The front of a robot wrist's gear room has an 88 mm bore, and this part closes it and carries the end of a drive shaft. Its seat is a milled face 110 mm across with four M4 threads on a 97 mm circle, which run through the 9 mm wall into the gear room. The shaft is 12 mm in diameter and runs at 4,300 rpm in a 12 x 28 x 8 mm ball bearing whose rear face lies 9 mm behind the milled face. Gear thrust of up to 300 N pushes the bearing rearward. The bearing and its clip go on from the front once this part is in place, and a 28 x 6 mm rubber-cased plug then shuts the hole. To one side, a gear's rim turns 11.6 mm behind the face and 24 mm off the axis. There's oil inside and wet stone dust outside. The yearly quantity is 800.

Everything here is round about one axis, so I turn it from 6061-T6 bar. A spigot 87.96 mm in diameter centres it in the bore. It's 8 mm long, which leaves 3.6 mm to the gear's rim.

The bearing has to sit deeper than that. Only a slim hub, 38 mm across, runs on to 11.5 mm behind the face, and it passes inside the rim. At its end a lip with a 25 mm hole takes the rearward thrust on the bearing's outer ring. The 28 mm seat is open to the front, so bearing, clip and plug follow each other in. It's bored while soft jaws hold the finished spigot, which keeps the two true to each other.

The 108 mm flange is 5 mm thick, enough to sink the M4 heads flush. It's bedded on sealant to hold the oil, and painted. The M4 threads are open to the oil too, so the screws go in with threadlocker, which seals them.

The part in CadQuery (millimetres):

```python
"""Fork cap."""

import cadquery as cq

SEAT = 0.01  # interference of a bearing ring: k5 shaft, M6 bore
SLIP = 0.04
CLEAR = {3: 3.4, 4: 4.5, 5: 5.5, 6: 6.6, 8: 9, 10: 11, 12: 13.5, 16: 17.5, 20: 22}
FORK_OPENING = 88
FORK_CAP_D = 108
FORK_CAP_THICK = 5
NOSE_PLUG = (28, 6)
NOSE_BEARING = (12, 28, 8)
NOSE_BEARING_AT = FORK_CAP_THICK - NOSE_PLUG[1] - NOSE_BEARING[2]


def make_fork_cap():
    """Shuts the wrist's gear room and holds the bearing that takes the drive shaft's thrust. z = 0 is the milled face, and +z points to the front."""
    flange = (
        cq.Workplane("XY")
        .circle(FORK_CAP_D / 2)
        .extrude(FORK_CAP_THICK)
        .faces(">Z").edges().chamfer(0.8)
        .faces("<Z").edges().chamfer(0.3)
    )
    spigot = (
        cq.Workplane("XY")
        .circle((FORK_OPENING - SLIP) / 2)
        .extrude(-NOSE_BEARING[2])
        .faces("<Z").edges().chamfer(0.8)
    )
    boss = (
        cq.Workplane("XY")
        .circle(38 / 2)
        .extrude(NOSE_BEARING_AT - 2.5)
        .faces("<Z").edges().chamfer(0.5)
    )

    # bearing seat, with a shoulder behind it
    cap = (
        flange.union(spigot).union(boss)
        .faces(">Z").workplane(origin=(0, 0, 0))
        .cboreHole(25, NOSE_BEARING[1] - SEAT, FORK_CAP_THICK - NOSE_BEARING_AT)
        .faces(">Z").edges(cq.selectors.RadiusNthSelector(0)).chamfer(0.5)
    )

    # countersunk screw holes
    return (
        cap.faces(">Z").workplane(origin=(0, 0, 0))
        .polarArray(97 / 2, 45, 360, 4)
        .cskHole(CLEAR[4], 9, 90)
    )


result = make_fork_cap()
```
